Where a robot vacuum's removable bin meets its dirt inlet, a gap remains that must not leak suction.

- Fixed side: a flat frame, 97 wide and 33.4 high, with a 72 by 15 opening of corner radius 4. The opening's centre is 14 above the frame's lower edge.
- Moving side: the bin's front wall, with the same opening. It comes straight toward the frame and stops 3.3 mm away at the top of the joint and 3.6 at the bottom.
- While latching, the bin goes up to 0.8 further in for a moment.
- Side room: 87 wide in the wall round the joint.
- Pressure: up to 2,700 Pa below the room's.
- Dusty air; the bin comes out every few days.
- The part stays on the frame when the bin is out.
- Number needed: 50,000 a year.

The gap is uneven and the bin returns again and again, so the seal must give easily and spring back. Soft foam does both, and since the bin arrives square to it, nothing rubs. It must be closed-cell foam: open cells would let air through and fill with dust. A flat ring needs no mould: it is cut from sheet on a steel-rule die and glued to the frame.

At 4.5 thick it is squeezed by 1.2 at the top and 0.9 at the bottom, 27 and 20 percent, so it touches all round. The extra 0.8 while latching leaves 2.5 mm, which the foam can bear for a moment.

The hole matches the 72 by 15 opening, so no edge stands in the dirt's way. A 5 mm wide band makes the outside 82 by 25, which stays on the frame and clears the 87 mm room.

CAD program (build123d, mm):

```python
"""Inlet seal. y is the height above the floor, with the frame's lower edge at 15.5; z runs from the frame toward the bin."""

from build123d import *

DRAFT = 0.6
SEAL_T = 4.5
INLET_SEAL_W = 5
INLET_SIZE = (72, 15)
INLET_Z = 29.5


def rect(x0, x1, y0, y1, radius=0):
    with BuildSketch() as sketch:
        with Locations(((x0 + x1) / 2, (y0 + y1) / 2)):
            if radius:
                RectangleRounded(abs(x1 - x0), abs(y1 - y0), radius)
            else:
                Rectangle(abs(x1 - x0), abs(y1 - y0))
    return sketch.sketch


def centred(width, height, radius=0, at=(0, 0)):
    return rect(at[0] - width / 2, at[0] + width / 2, at[1] - height / 2, at[1] + height / 2, radius)


def prism(sketch, z0, z1, draft=DRAFT, on=Plane.XY):
    """A sketch drawn out from height z0 to z1, narrowing by the draft on the way."""
    solids = []
    for face in sketch.faces():
        solid = Solid.extrude(face.moved(Pos(0, 0, z0)), (0, 0, z1 - z0))
        if draft:
            walls = [f for f in solid.faces() if abs(f.normal_at().Z) < 0.5]
            solid = solid.draft(walls, Plane((0, 0, z0), z_dir=(0, 0, z1 - z0)), draft)
        solids.append(solid.moved(on.location))
    return Part(solids)


def pad(sketch, z0, z1, draft=DRAFT, on=Plane.XY):
    add(prism(sketch, z0, z1, draft, on))


def inlet_plan(grow=0.0):
    return centred(INLET_SIZE[0] + 2 * grow, INLET_SIZE[1] + 2 * grow, 4 + grow, (0, INLET_Z))


with BuildPart() as seal:
    pad(inlet_plan(INLET_SEAL_W) - inlet_plan(), 0, SEAL_T, 0)

result = seal.part
```
